The left part of a floor robot's top cover closes the body over one drive wheel and carries part of a frame. Dimensions in mm from the floor midway between the wheels; x rearward, left is −y, z up.

- Outside: radius 166.5, top z 80. Front edge runs from (−49, −59) to (−12, −169); ahead of it a nose of radius 158 passes under the bumper.
- Centre cover joins at y −82, with a wall 2.4 thick.
- Chassis below: joint z 42; behind x 128 the cover reaches down to z 20, outside the chassis. Tapping screws of 2.9 mm from below at (−66, −100) and (104, −114).
- Frame: M3 screws at (−14, −106) and (76, −106), pulling up to 13 N. Screw heads 5.7 wide, 1.7 high, lie under the frame at (−6, −140) and (50, −140).
- Wheel arm's nose, top z 42, x −32 to −20, y −110.5 to −116.5, pushes up with 24 N and must stop there.
- Cargo bay's side at y −100; its floor's top at z 24.6.
- Speaker cover 29.4 wide, z 42.3 to 68.7, 60.5° left of the rear.
- Two 1 mm speaker leads must pass above the wheel.
- Yearly need: 20.

The cover needs a curved skin outside, and posts, a bay wall and lead hooks inside. PA12 powder printing makes that in one piece, and 20 a year would not repay a mould. The skin is 2.4 mm thick.

At the centre joint the inner half of the skin runs on for 8 mm under the neighbour, which gives the glue an overlap and keeps the outside flush.

The wheel arm stops against a post of 11 × 5.5 mm that hangs from the roof to z 42. They overlap by 4.5 mm across the post, where 24 N makes 0.5 MPa. The frame's screws enter heat-set M3 inserts in 10 mm bosses, 12 mm deep, so they can be undone repeatedly. The chassis screws cut their own thread in 2.3 mm pilots.

Openings of 7.5 mm leave room for the frame's screw heads. Three hooks under the roof, with 0.9 mm mouths, let the 1 mm leads snap in and hold them above the wheel.

The model, in build123d:

```python
"""Left cheek."""

from functools import cache
from math import cos, radians, sin
from build123d import *

WALL = 2.4
PRINT_FIT = 0.2
TOP_JOINT_Y = 82
LAP = 8
BASE_R, NOSE_R, STEP_X = 166.5, 158, -12              # the body steps in under the bumper
RIM_Z = 20
SPLIT_Z, TOP_Z, TRIM_END_X = 42, 80, 128              # the grey chassis shows up to SPLIT_Z
CROWN_R, EDGE_Z, EDGE_R, STEP_EDGE_R = 135, 76, 6, 3
NOSE_TOP_Z, NOSE_EDGE_Z, DOME_R = 76.5, 71, 110
BROW_X = -19
BROW_R = 78
BADGE_R = 72
BADGE_X = -48
CHEEK_EDGE = ((-49, 59), (STEP_X, 169))               # front edge of the top shell, from the brow outward
BAY_X = -22
BAY_Y = 100
LEDGE_X = 12
LEDGE_Z = 52
BAY_FLOOR_Z, PANEL_T = 22.6, 2
BAY_HOLES = [(25, 38), (90, 38)]
BUTTON_X, BUTTON_YS, BUTTON_D, LAMP_YS = -35, (-40, 0, 40), 11, (-54, 14, 54)
SPEAKER_ANGLE = -60.5
GRILLE_W = 30
GRILLE_TOP_Z = 69
JACK_ANGLE, JACK_Z, JACK_PAD_R = 56, 52, 163
DIN_R, DIN_Z, DIN_D, DIN_WELL_W = 151, 72, 11, 20     # the mini-DIN 7 serial port, in a notch above the jack
MOUNTS = [(x, y) for x in (-14, 76) for y in (-106, 106)]
SOCKET_X, SOCKET_PITCH, SOCKET_CUT = -2, 47, (11.4, 42.5)     # D-sub 25, shell size 3
SOCKET_RIM = (22, 68, 2)
SOCKET_SCREWS = [(SOCKET_X, s * SOCKET_PITCH / 2) for s in (-1, 1)]
PILOT = 2.3
CLEAR_M3 = 3.4
BOSS_D = 7
SHELL_POSTS = [(x, s * y) for x, y in ((-108, 66), (-66, 100), (104, 114)) for s in (-1, 1)]
HANGERS, HANGER_Y, HANGER = ((48, 74.4), (-2, 74.4), (-40, 68.4)), 126, (7, 2.8)     # hooks under the top shell carry its leads past the wheels: x and z, y, window
HOOK_W, HOOK_T, HOOK_MOUTH = 4, 1.2, 0.9
SWING_Y = 110.5
SWING_T = 6
SWING_NOSE = (-32, 34, 42)                            # its tip, underside and top
SIDE_Y = 140
FOOT_SCREW_XS = (-6, 50)
SIDES = (-1, 1)
CUT = Mode.SUBTRACT
KEEP = Mode.INTERSECT


def block(xs, ys, zs, mode=Mode.ADD):
    """A box between two x, two y and two z."""
    with Locations(tuple(sum(v) / 2 for v in (xs, ys, zs))):
        Box(*(abs(b - a) for a, b in (xs, ys, zs)), mode=mode)


def bosses(axis, spots, d, span, mode=Mode.ADD):
    """Cylinders along "x", "y" or "z" over a span; a spot gives the other two coordinates."""
    k = "xyz".index(axis)
    with Locations(*[(*spot[:k], sum(span) / 2, *spot[k:]) for spot in spots]):
        Cylinder(d / 2, abs(span[1] - span[0]), rotation=((0, 90, 0), (90, 0, 0), (0, 0, 0))[k], mode=mode)


def holes(axis, spots, d, span=(-400, 400)):
    bosses(axis, spots, d, span, CUT)


def pull(axis, sketch, span, mode=Mode.ADD):
    """Extrudes a sketch along "x", "y" or "z" over a span; the sketch is drawn in the other two coordinates."""
    plane = {"x": Plane.YZ.offset(min(span)), "y": Plane.XZ.offset(-max(span)), "z": Plane.XY.offset(min(span))}[axis]
    return extrude(plane * sketch, amount=abs(span[1] - span[0]), mode=mode)


def spin(*corners, mode=Mode.ADD):
    """Revolves an outline of (radius, z) about z."""
    return revolve(Plane.XZ * outline(*corners), Axis.Z, mode=mode)


def outline(*corners):
    """A polygon of (x, y) or (x, y, corner radius)."""
    with BuildSketch() as s:
        Polygon(*[c[:2] for c in corners], align=None)
        for x, y, *radius in corners:
            if radius:
                fillet(s.vertices().sort_by_distance((x, y, 0))[0], radius[0])
    return s.sketch


def both_sides(*corners):
    """A polygon that is symmetric about the x axis, from its corners at +y."""
    return outline(*corners, *[(x, -y, *r) for x, y, *r in reversed(corners) if y])


def window(xs, ys, r=0):
    """A rectangle between two x and two y."""
    with BuildSketch() as s:
        with Locations((sum(xs) / 2, sum(ys) / 2)):
            size = abs(xs[1] - xs[0]), abs(ys[1] - ys[0])
            RectangleRounded(*size, r) if r else Rectangle(*size)
    return s.sketch


def slot(a, b, width):
    """A round-ended slot between two centres."""
    with BuildSketch() as s:
        SlotCenterPoint((Vector(a) + Vector(b)) / 2, b, width)
    return s.sketch


def hook(size, y, z, way):
    """A clip for leads, seen along them, with its window about (y, z). It stands on what lies above (way 1) or below (-1), and opens toward the middle of the robot."""
    ys, side = about(size[0] / 2, y), 1 if y > 0 else -1
    edge = z + way * size[1] / 2
    with BuildSketch() as s:
        add(window(grown(ys, HOOK_T), (z - way * (size[1] / 2 + HOOK_T), edge + way * 3), 0.8))
        add(window(ys, about(size[1] / 2, z)), mode=CUT)
        add(window((y, y - side * size[0]), (edge, edge - way * HOOK_MOUTH)), mode=CUT)
    return s.sketch


def about(half, centre=0):
    return centre - half, centre + half


def grown(span, more):
    return min(span) - more, max(span) + more


def sided(side, span):
    return side * span[0], side * span[1]


def polar(radius, angle):
    return radius * cos(radians(angle)), radius * sin(radians(angle))


def dome(radius, low, top, crown, edge, inset=0, lean=0, edge_r=EDGE_R):
    """A drum with a crowned top and a round edge, as it is outside or a wall further in."""
    with BuildPart() as p:
        spin((0, low - inset), (radius - inset, low - inset), (radius - lean - inset, edge - inset, edge_r - inset), (crown, top - inset, 150 - inset), (0, top - inset))
    return p.part


def behind(shift, brow_r):
    """The plan behind the top shell's front edge, moved forward by shift."""
    (x0, y0), (x1, y1) = CHEEK_EDGE
    with BuildSketch() as s:
        add(both_sides((x0 - shift, y0), (x1 - shift, y1), (x1 - shift, 200), (200, 200)))
        with Locations((BROW_X, 0)):
            Circle(brow_r)
        fillet([v for v in s.vertices() if abs(Vector(v.X - BROW_X, v.Y).length - brow_r) < 0.01 and v.Y], 12)
    return s.sketch


def shell_body(inset=0):
    """The whole top of the base: the full drum behind, and the smaller nose under the bumper."""
    plan = behind(-inset, BROW_R - inset)
    with BuildPart() as p:
        add(dome(BASE_R, RIM_Z, TOP_Z, CROWN_R, EDGE_Z, inset))
        pull("z", plan, (0, 100), KEEP)
        if inset < STEP_EDGE_R:
            rim = plan.faces()[0].outer_wire()
            fillet([e for e in p.edges() if (e @ 0.5).Z > RIM_Z and all(rim.distance_to((*tuple(e @ t)[:2], 0)) < 0.01 for t in (0, 0.5, 1))
                    and not (e.geom_type == GeomType.LINE and abs((e % 0).Z) > 0.9 and abs((e @ 0).Y) < NOSE_R)], STEP_EDGE_R - inset)
        add(dome(NOSE_R, RIM_Z, NOSE_TOP_Z, DOME_R, NOSE_EDGE_Z, inset))
    return p.part


def trim_band(inset=0):
    """Where the chassis shows from the side."""
    return outline((-200, 0), (TRIM_END_X - inset, 0), (TRIM_END_X - inset, SPLIT_Z, 3), (-200, SPLIT_Z))


def grille_arch(inset=0):
    half = GRILLE_W / 2 - inset
    with BuildSketch() as s:
        add(window(about(half), (SPLIT_Z + inset, GRILLE_TOP_Z - GRILLE_W / 2)))
        with Locations((0, GRILLE_TOP_Z - GRILLE_W / 2)):
            Circle(half)
        add(window(about(GRILLE_W), (0, SPLIT_Z + inset)), mode=CUT)
    return s.sketch


def radial(angle, sketch, span):
    """A sketch drawn across and up, pulled along a radius of the base."""
    with BuildPart() as p:
        extrude(Plane(origin=(*polar(span[0], angle), 0), x_dir=(*polar(1, angle + 90), 0), z_dir=(*polar(1, angle), 0)) * sketch, amount=span[1] - span[0])
    return p.part


def disc_at(z, d):
    with BuildSketch() as s:
        with Locations((0, z)):
            Circle(d / 2)
    return s.sketch


def badge_shape(more=0):
    with BuildSketch() as s:
        with Locations((BROW_X, 0)):
            Circle(BADGE_R + more)
        add(window((BADGE_X + more, 100), about(100)), mode=CUT)
        fillet([v for v in s.vertices() if abs(v.Y) > 1], 3 + more)
    return s.sketch


@cache
def top_shell():
    notch = polar(DIN_R, JACK_ANGLE), polar(200, JACK_ANGLE)
    with BuildPart() as inside:
        # the bay's walls and its ledge
        block((BAY_X - WALL, 200), about(BAY_Y + WALL), (LEDGE_Z - WALL, TOP_Z))
        block((LEDGE_X - WALL, 200), about(BAY_Y + WALL), (BAY_FLOOR_Z + PANEL_T, TOP_Z))
        for s in SIDES:
            block((BAY_X - WALL, LEDGE_X), sided(s, (BAY_Y, BAY_Y + WALL)), (BAY_FLOOR_Z + PANEL_T, TOP_Z))
            block((SWING_NOSE[0] + 1, SWING_NOSE[0] + 12), sided(s, (SWING_Y + 1.5, SWING_Y + SWING_T + 1)), (SWING_NOSE[2], TOP_Z))   # the swing arm's upper stop
            for x, z in HANGERS:
                pull("x", hook(HANGER, s * HANGER_Y, z, 1), about(HOOK_W / 2, x))
        pull("z", slot(*notch, DIN_WELL_W + 2 * WALL), (DIN_Z - WALL, TOP_Z))
        bosses("z", SHELL_POSTS, BOSS_D, (SPLIT_Z, TOP_Z))
        bosses("z", MOUNTS, 10, (TOP_Z - 12, TOP_Z))
        add(radial(JACK_ANGLE, disc_at(JACK_Z, 17), (JACK_PAD_R, 200)))
        add(shell_body(WALL / 2), mode=KEEP)
    with BuildPart() as p:
        add(shell_body())
        add(shell_body(WALL), mode=CUT)
        pull("y", trim_band(), about(200), CUT)
        add(inside.part)
        pull("y", outline((BAY_X, 100), (BAY_X, LEDGE_Z, 3), (LEDGE_X, LEDGE_Z, 2), (LEDGE_X, 0), (200, 0), (200, 100)), about(BAY_Y), CUT)
        holes("y", BAY_HOLES, 3, about(BAY_Y + WALL))
        # the bay's socket stands inside a low rim
        for inset, mode in ((0, Mode.ADD), (2, CUT)):
            pull("z", window(about(SOCKET_RIM[0] / 2 - inset, SOCKET_X), about(SOCKET_RIM[1] / 2 - inset), 6 - inset), (LEDGE_Z, LEDGE_Z + SOCKET_RIM[2]), mode)
        block(about(SOCKET_CUT[0] / 2, SOCKET_X), about(SOCKET_CUT[1] / 2), (0, 100), CUT)
        pull("z", slot(*SOCKET_SCREWS, CLEAR_M3), (0, 100), CUT)
        pull("z", slot(*notch, DIN_WELL_W), (DIN_Z, 100), CUT)
        holes("z", notch[:1], DIN_D + PRINT_FIT)
        holes("z", SHELL_POSTS, PILOT, (0, SPLIT_Z + 13))
        holes("z", MOUNTS, 4, (TOP_Z - 8, 100))
        holes("z", FOOT_SCREWS, 7.5, (TOP_Z - 7, 100))                          # room for the frame's screw heads
        holes("z", [(BUTTON_X, y) for y in BUTTON_YS], BUTTON_D + 2)
        holes("z", [(BUTTON_X, y) for y in LAMP_YS], 3)
        pull("z", badge_shape(0.8), (TOP_Z - 1, 100), CUT)
        add(radial(SPEAKER_ANGLE, grille_arch(), (BASE_R - 5, 200)), mode=CUT)
        add(radial(JACK_ANGLE, disc_at(JACK_Z, 8.4), (JACK_PAD_R - 1, 200)), mode=CUT)
    return p.part


def past_joint(mid_wall, joint_y, side):
    """All outside a lap joint, and the inner half of the wall over the lap."""
    with BuildPart() as p:
        add(mid_wall)
        block(about(200), sided(side, (joint_y - LAP, joint_y)), (0, 100), KEEP)
        block(about(200), sided(side, (joint_y, 200)), (0, 100))
    return p.part


def cheek_room(side):
    return past_joint(shell_body(WALL / 2), TOP_JOINT_Y, side)


FOOT_SCREWS = [(x, s * SIDE_Y) for s in SIDES for x in FOOT_SCREW_XS]
side = -1

with BuildPart() as p:
    add(top_shell())
    add(cheek_room(side), mode=KEEP)

result = p.part
```
